- Roof of a heavy-lift drone's body. It sheds rain and comes off for service.
- Datum: body centre at the top of the shell's rim; x right, y to the tail.
- Shell's outside: x ±126 to y ±92, corners (±94, ±124) and (±69, ±134), ends bowed to y ±144. Its rim is 11 wide and carries a 5 mm foam gasket, to be squeezed by 1.6.
- Battery rails outside the shell end at z −8.5.
- Four Ø12 pillars with M5 threads and O-rings end at z 14.5: (±60, −102) and (±60, 114).
- A handle stands on the front pair: feet 38 × 22, seats at z 20, grip's underside at z 28 in the middle. A gloved hand must fit beneath.
- Drain pipe, bore 6, top at z −17: (47, −94).
- Satellite receiver Ø60 at (0, 100) reaches z 15 and must see the sky.
- 60 a year.

The receiver looks through the lid, so metal and carbon are out. PA12, sintered from powder, lets the signal pass and needs no mould for these undercuts.

A skirt hangs 8 mm below the rim with 0.3 mm of play, so rain drips off outside the seal and the rails stay clear. Inside, a 3.5 mm ledge presses on the gasket.

The pillars set the squeeze. At each screw the lid is solid for 5.5 mm between the pillar's top and the seat, and it stops there with the ledge 3.4 mm above the rim. The screws can be tight without crushing the foam.

For the hand there is a well of 100 × 66 mm. Its floor lies 13 mm below the rim, which gives 41 mm under the middle of the grip. The well would fill with rain, so a spout with a 3.2 mm bore reaches 8 mm into the drain pipe.

Walls are 2 mm. The roof is 4 mm thick at its raised middle panel, and the brow at the nose and the ridges along the sides are solid, up to about 15 mm. The roof rises 10 mm toward the middle and so clears the receiver.

CAD program (CadQuery, mm):

```python
"""Lid. Its z 0 is the skirt's lower edge, 8 below the top of the shell's rim; LID_Z, SHELL_TOP, HANDLE_SEAT and PILLAR_TOP are heights above the ground."""

import cadquery as cq

CLEAR = {3: 3.4, 4: 4.5, 5: 5.5}
BUTTON_HEAD = {3: (5.7, 1.65, 2), 4: (7.6, 2.2, 2.5), 5: (9.5, 2.75, 3)}  # ISO 7380: across, high, key
LEAD_IN = 0.4
WALL = 2
BODY_SIDE, BODY_CORNER, BODY_CREASE, BODY_NOSE = (126, 92), (94, 124), (69, 134), 144
SHELL_TOP, RIM_W, LEDGE_T = 526, 11, 3.5
SHELL_PLAY = 0.3
GASKET_T, GASKET_SQUEEZE = 5, 1.6
LID_Z, LID_H, LID_CROWN, LID_CROWN_SCALE = 518, 25, 10, 0.8
BROW_RISE, BROW_BACK = 14, 128
WELL_SIZE, WELL_Y, WELL_FLOOR = (100, 66), -94, -5  # finger room under the handle
DRAIN_AT = (47, -94)
SPOUT = (5.6, 3.2, 10)
SPINE_SIZE, SPINE_Y, SPINE_H = (110, 176), 18, 2
HORN_X = 102
HORN_ROWS = [(-60, 3, 3), (-20, 7, 10), (30, 9, 14), (70, 9, 18), (88, 8, 17), (100, 3, 4)]  # y, half width, height
HANDLE_Y = -102
HANDLE_SECTION = (22, 16)
TAIL_PILLAR_Y = 114
HANDLE_BOLT_X = 60
HANDLE_SEAT = 546
HANDLE_FOOT_L = 38
PILLAR_TOP = 540.5
SIDES = (1, -1)


def body_outline(z, grow, size=1):
    """The body's plan: flat sides, bevelled corners, a bowed nose and tail."""
    half = [(x * size, y * size) for x, y in (BODY_CREASE, BODY_CORNER, BODY_SIDE)]
    half += [(x, -y) for x, y in reversed(half)]
    other = [(-x, y) for x, y in reversed(half)]
    return (
        cq.Workplane("XY", origin=(0, 0, z))
        .polyline(half)
        .threePointArc((0, -BODY_NOSE * size), other[0])
        .polyline(other[1:], includeCurrent=True)
        .threePointArc((0, BODY_NOSE * size), half[0])
        .close()
        .offset2D(grow, "intersection")
    )


HANDLE_POINTS, TAIL_POINTS = [[(s * HANDLE_BOLT_X, y) for s in SIDES] for y in (HANDLE_Y, TAIL_PILLAR_Y)]
PILLAR_POINTS = HANDLE_POINTS + TAIL_POINTS


def finger_well(grow, height):
    return (
        cq.Workplane("XY", origin=(0, WELL_Y, WELL_FLOOR - grow))
        .rect(WELL_SIZE[0] + 2 * grow, WELL_SIZE[1] + 2 * grow)
        .extrude(height)
        .edges("|Z")
        .fillet(16 + grow)
    )


def lid_seats(z, grow, height):
    feet = (
        cq.Workplane("XY", origin=(0, 0, z))
        .pushPoints(HANDLE_POINTS)
        .rect(HANDLE_FOOT_L + 2 * grow, HANDLE_SECTION[0] + 2 * grow)
        .extrude(height)
        .edges("|Z")
        .fillet(2 + grow)
    )
    heads = (  # sunk screws draw the tail down on the gasket
        cq.Workplane("XY", origin=(0, 0, z))
        .pushPoints(TAIL_POINTS)
        .circle(BUTTON_HEAD[5][0] / 2 + 0.5 + grow)
        .extrude(height)
    )
    return feet.union(heads)


out, ledge = SHELL_PLAY + WALL, SHELL_TOP + GASKET_T - GASKET_SQUEEZE - LID_Z
crown = LID_H + LID_CROWN

brow = (
    cq.Workplane("XZ", origin=(0, -BROW_BACK, 0))
    .moveTo(-BODY_CREASE[0] + 1, LID_H - 1)
    .threePointArc((0, LID_H + BROW_RISE), (BODY_CREASE[0] - 1, LID_H - 1))
    .close()
    .extrude(BODY_NOSE)
    .intersect(body_outline(0, out).extrude(2 * crown))
)

room_top = cq.Solid.makeLoft(
    [
        body_outline(LID_H - WALL + 0.5, SHELL_PLAY).val(),
        body_outline(crown - WALL, SHELL_PLAY, LID_CROWN_SCALE).val(),
    ],
    True,
)
room = (
    body_outline(0, SHELL_PLAY)
    .extrude(ledge)
    .union(body_outline(ledge, -RIM_W).extrude(LEDGE_T))
    .union(body_outline(ledge + LEDGE_T, SHELL_PLAY).extrude(LID_H - ledge - LEDGE_T - WALL + 0.5))
    .union(room_top)
    .cut(finger_well(WALL, 2 * crown))
    .cut(lid_seats(PILLAR_TOP - LID_Z, WALL, crown))
)

lid_top = cq.Solid.makeLoft(
    [body_outline(LID_H, out).val(), body_outline(crown, out, LID_CROWN_SCALE).val()],
    True,
)
spine = (
    cq.Workplane("XY", origin=(0, SPINE_Y, crown))
    .placeSketch(cq.Sketch().rect(*SPINE_SIZE).vertices().fillet(14))
    .extrude(SPINE_H, taper=45)
)
lid = body_outline(0, out).extrude(LID_H).union(lid_top).union(brow).union(spine)

for s in SIDES:  # the raised corners
    rows = [
        cq.Workplane("XZ", origin=(s * HORN_X, y, LID_H + WALL))
        .ellipse(high + 0.5, half, rotation_angle=-90)
        .val()
        for y, half, high in HORN_ROWS
    ]
    lid = lid.union(cq.Solid.makeLoft(rows))

lid = lid.cut(room).union(finger_well(WALL, LID_H)).cut(finger_well(0, 2 * crown))

spout = cq.Solid.makeCone(
    SPOUT[0] / 2,
    SPOUT[0] / 2 - LEAD_IN,
    SPOUT[2],
    pnt=cq.Vector(*DRAIN_AT, WELL_FLOOR - WALL),
    dir=cq.Vector(0, 0, -1),
)
drain = cq.Workplane("XY", origin=(*DRAIN_AT, WELL_FLOOR)).circle(SPOUT[1] / 2).extrude(-(WALL + SPOUT[2]))
lid = lid.union(spout).cut(drain)

bolt_holes = cq.Workplane("XY").pushPoints(PILLAR_POINTS).circle(CLEAR[5] / 2).extrude(2 * crown)
lid = lid.cut(lid_seats(HANDLE_SEAT - LID_Z, SHELL_PLAY, crown)).cut(bolt_holes)

result = lid
```
